A battery has six 18650 cells standing in a ring. This conductor joins four neighbouring poles, so that two parallel pairs are put in series.

- Pole centres: on a radius of 19.8 mm at 0°, 60°, 120° and 180°.
- Current: 30 A between the second and third pole, 15 A in the outer stretches.
- It is spot-welded to nickel-plated steel cans, with both electrodes on the same side.
- The two remaining poles carry another conductor, 12 mm wide, which it must stay 5 mm clear of.
- Height over the poles: 0.5 mm at most.
- Four a year, in dry air.

With both electrodes on one side, much of the welding current would run through the strip and miss the can. A slit of 9 x 0.8 mm over each pole separates them and forces the current down through the weld.

Steel helps here, because it resists more than nickel and welds readily to a steel can. I use 0.3 mm strip that comes nickel-plated, laser-cut to a band 12 mm wide that follows the ring. It stays 7.8 mm from its neighbour.

The price is some heat. About 13 mm of strip lies free between the welds of two cells, or 0.47 milliohm. Times 30² + 2 x 15² that is 0.6 W at full current, which is acceptable. The ends are round, with 1.5 mm of metal beyond the slits.

The model, in FreeCAD:

```python
"""Series strip."""

import math
import FreeCAD as App
import Part
from FreeCAD import Vector

LEGS = 6
PITCH = 360 / LEGS
CELL_RING = 19.8
STRIP_T = 0.3
STRIP_W = 12
WELD_SLIT = (9, 0.8)


def polar(r, angle, side=0.0):
    """The point at radius r toward angle, and side to the left of that line."""
    c, s = math.cos(math.radians(angle)), math.sin(math.radians(angle))
    return Vector(r * c - side * s, r * s + side * c, 0)


def line(a, b):
    return Part.LineSegment(a, b).toShape()


def arc(a, mid, b):
    return Part.Arc(a, mid, b).toShape()


def weld_slit(angle):
    """The slit over the pole at angle, square to the radius."""
    length, width = WELD_SLIT
    r = width / 2
    h = length / 2 - r
    a, b = polar(CELL_RING + r, angle, -h), polar(CELL_RING + r, angle, h)
    c, d = polar(CELL_RING - r, angle, h), polar(CELL_RING - r, angle, -h)
    return Part.Face(Part.Wire([
        line(a, b),
        arc(b, polar(CELL_RING, angle, h + r), c),
        line(c, d),
        arc(d, polar(CELL_RING, angle, -h - r), a),
    ]))


def strip_plan(cells):
    """A band over neighbouring cells, from the one on the x axis anticlockwise.
    Over each pole it has a slit, which the two electrodes straddle, so that the welding current goes through the can.
    Nickel-plated steel of 0.43 milliohm a square: at the pack's 30 A a series strip loses 0.6 W and stands about 4 K over its welds."""
    r = STRIP_W / 2
    half_pitch = math.radians(PITCH / 2)
    flat = CELL_RING * math.cos(half_pitch)  # from the centre to the middle of a span
    half = CELL_RING * math.sin(half_pitch)  # half the distance between two cells
    first, last = PITCH / 2, (cells - 1.5) * PITCH

    # outer side, rounded about each pole
    edges = []
    for k in range(cells - 1):
        angle = (k + 0.5) * PITCH
        a, b = polar(flat + r, angle, -half), polar(flat + r, angle, half)
        if k > 0:
            edges.append(arc(edges[-1].Vertexes[-1].Point, polar(CELL_RING + r, k * PITCH), a))
        edges.append(line(a, b))

    # inner side, with sharp corners, and the round ends
    inner = [polar(flat - r, last, half)]
    for k in range(cells - 2, 0, -1):
        inner.append(polar((flat - r) / math.cos(half_pitch), k * PITCH))
    inner.append(polar(flat - r, first, -half))
    edges.append(arc(polar(flat + r, last, half), polar(flat, last, half + r), inner[0]))
    edges += [line(a, b) for a, b in zip(inner, inner[1:])]
    edges.append(arc(inner[-1], polar(flat, first, -half - r), polar(flat + r, first, -half)))

    band = Part.Face(Part.Wire(edges))
    return band.cut([weld_slit(k * PITCH) for k in range(cells)])


plan = strip_plan(4)
strip = plan.extrude(Vector(0, 0, STRIP_T))

result = strip
Part.show(result)
```
